A mower's cutter head rolls about a hollow neck in a fixed sleeve; this part closes the neck's rear end, carries the knife motor and ends the roll at 10° each way. From the neck's axis: the neck's tail is 75 mm in diameter with a 44.45 mm bore, and offers six M8 threads and two 8 mm pin holes on a 60 mm circle, the pins above and below; a bronze washer, 75 to 100 mm across, runs against the part's front face. The motor has an 82.55 mm pilot, 6.3 mm long, and two M12 screws 106.4 mm apart on the level; a 40 mm shaft coupling turns inside. Two fixed ribs, 9.5 mm wide, have flat tops level with the axis and 97 mm to each side, and must stop up to 350 Nm. It works outdoors under shock, 300 a year.

Motor and neck must share one axis, so both seats belong in one piece: 25.4 mm S355 plate, profile cut, then milled from both faces.

At the rear an 82.58 mm pocket, 15 mm deep, centres the pilot. The M8 heads lie at its floor: 8 mm of head and 6.3 mm of pilot leave 0.7 mm between them. At the front a 75 mm recess, 3 mm deep, centres the neck. The 7.4 mm web between is clamped by six screws, while the two pins take the torque.

An ear on each side ends the roll. Its underside slopes 10° on a line through the axis, so after 10° it lands flat on the rib. There 350 Nm is 3.6 kN; the ear's root, 25.4 × 35 mm, sees about 20 MPa.

The motor's M12 threads go through the full plate, outside the pocket. The bore matches the neck's and clears the coupling by 2.2 mm.

The model, in CadQuery:

```python
"""Motor flange."""

import math
import cadquery as cq

INCH = 25.4
CLEAR = {6: 6.6, 8: 9, 10: 11, 12: 13.5, 16: 16.5}
ROLL = 10
JOURNAL_D = 75
SAE_PILOT, SAE_SPAN = 82.55, 106.4  # SAE J744 A, two bolts
FLANGE_RECESS = 3
FLANGE_POCKET = 15
NECK_BORE = 44.45
TAIL_PCD = 60


def sin(angle):
    return math.sin(math.radians(angle))


def cos(angle):
    return math.cos(math.radians(angle))


def tan(angle):
    return math.tan(math.radians(angle))


def circle_of(diameter, count, start=0):
    return [(diameter / 2 * cos(start + 360 * k / count), diameter / 2 * sin(start + 360 * k / count)) for k in range(count)]


def both_sides(half):
    """An outline from its half on +u."""
    return [*half, *[(-p[0], *p[1:]) for p in reversed(half)]]


TAIL_PINS, TAIL_SCREWS = circle_of(TAIL_PCD, 2), [p for k, p in enumerate(circle_of(TAIL_PCD, 8)) if k % 4]

outline = both_sides([(20, -51, 30), (68, -16, 10), (68, 68 * tan(ROLL), 4), (107, 107 * tan(ROLL), 2), (107, 40, 6), (30, 54, 40)])

# centres the motor on the neck, and keeps the neck in its sleeve
flange = cq.Workplane("XY").polyline([c[:2] for c in outline]).close().extrude(INCH)
for u, v, radius in outline:
    flange = flange.edges(cq.selectors.NearestToPointSelector((u, v, INCH / 2))).fillet(radius)

flange = (
    flange.faces(">Z")
    .workplane(origin=(0, 0, INCH))
    .cboreHole(NECK_BORE, JOURNAL_D, FLANGE_RECESS)
    .pushPoints(circle_of(SAE_SPAN, 2))
    .hole(12)
    .pushPoints([(v, u) for u, v in TAIL_SCREWS])
    .hole(CLEAR[8])
    .pushPoints([(v, u) for u, v in TAIL_PINS])
    .hole(8)
)
flange = flange.cut(cq.Workplane("XY").circle((SAE_PILOT + 0.03) / 2).extrude(FLANGE_POCKET))

result = flange
```
